A diagonal link keeps the two jaws of a log grapple in step. It has two equal bars, one on each side of the hydraulic cylinder, joined by a sleeve at one end.

- First end: turns on a 45 mm pin in a wrapped bush, 50 mm outside and 20 mm long.
- Second end: fixed to the sleeve, 55 mm outside. The two axes are parallel and 519 mm apart.
- Sideways room for each bar, measured from the cylinder's middle plane: from 47 mm, where the cylinder's eye ends, to 69 mm, where the jaw's ear begins. The cylinder's barrel reaches 46 mm.
- Load: with one jaw jammed, up to 70 kN per bar, pushing or pulling.
- Outdoor use, greased by hand.
- 1,200 bars a year.

Pushing is worse than pulling for a bar this long, so buckling sizes it. Of the 22 mm of room it takes 20 mm, with 1 mm free on each side. With a shank 28 mm wide, the weak direction is across the thickness: pi² x 210,000 x (28 x 20³ / 12) / 519² = 144 kN. Allowing for yielding, the margin on 70 kN is about 1.8. The direct stress is only 70,000 / (20 x 28) = 125 MPa, so S355 is enough; a stronger steel is no stiffer.

Both ends swell to eyes of 40 mm radius. That leaves 15 mm round the bush's 50 mm seat and 12 mm round the sleeve's 55.4 mm hole. Radii of 60 mm lead into the shank without a notch. Each eye has short parallel flats, by which vises hold the bar for boring.

The bar is laser-cut. The bush's seat is bored after welding, in line with the other bar's.

CAD program (CadQuery, mm):

```python
"""Link bar."""

import math
import cadquery as cq

PIVOT_Z = 626  # the jaws' pivot line over the floor
PIVOT_X = 260
CUT_PLAY = 0.4  # of a piece in the laser-cut hole that it is welded into
LEAD = 0.5  # lead-in of a bored hole
BASE_SEAT = 50
OUTER_RAM = (-26, 72)
INNER_LINK = (4, -74)  # the link's lower pin
LINK_T, LINK_W, LINK_EYE, LINK_FLAT, LINK_NECK = 20, 28, 40, 10, 60  # the eyes have flats for the vises
EYE_D = 55


def polar(r, degrees, about=(0, 0)):
    return about[0] + r * math.cos(math.radians(degrees)), about[1] + r * math.sin(math.radians(degrees))


def belt(circles):
    """The outline of a belt laid anticlockwise round circles (x, y, radius); a negative radius presses in from outside."""
    leaves = []
    for (x0, y0, r0), (x1, y1, r1) in zip(circles, circles[1:] + circles[:1]):
        leaves.append(math.degrees(math.atan2(y1 - y0, x1 - x0) - math.acos((r0 - r1) / math.hypot(x1 - x0, y1 - y0))))
    x, y, r = circles[0]
    outline = cq.Workplane("XY").moveTo(*polar(r, leaves[-1], (x, y)))
    for k, (x, y, r) in enumerate(circles):
        a, b = leaves[k - 1], leaves[k]
        sweep = (b - a) % 360 if r > 0 else -((a - b) % 360)
        outline = outline.threePointArc(polar(r, a + sweep / 2, (x, y)), polar(r, b, (x, y)))
        if k < len(circles) - 1:
            nx, ny, nr = circles[k + 1]
            outline = outline.lineTo(*polar(nr, b, (nx, ny)))
    return outline.close()


OUTER_PIN = cq.Vector(-PIVOT_X - OUTER_RAM[0], 0, PIVOT_Z + OUTER_RAM[1])
LINK_PIN = cq.Vector(PIVOT_X + INNER_LINK[0], 0, PIVOT_Z + INNER_LINK[1])
LINK_L = (LINK_PIN - OUTER_PIN).Length

neck, y = LINK_FLAT + LINK_NECK + 10, LINK_W / 2 + LINK_NECK
half = [
    (0, 0, LINK_EYE),
    (LINK_FLAT, 0, LINK_EYE),
    (neck, -y, -LINK_NECK),
    (LINK_L - neck, -y, -LINK_NECK),
    (LINK_L - LINK_FLAT, 0, LINK_EYE),
]

result = (
    belt(half + [(LINK_L - x, -y, r) for x, y, r in half])
    .moveTo(0, 0)
    .circle(BASE_SEAT / 2)
    .moveTo(LINK_L, 0)
    .circle((EYE_D + CUT_PLAY) / 2)
    .extrude(LINK_T)
    # the bored seat is the smallest round, with a lead-in on both faces
    .edges("%CIRCLE")
    .edges(cq.selectors.RadiusNthSelector(0))
    .chamfer(LEAD)
)
```
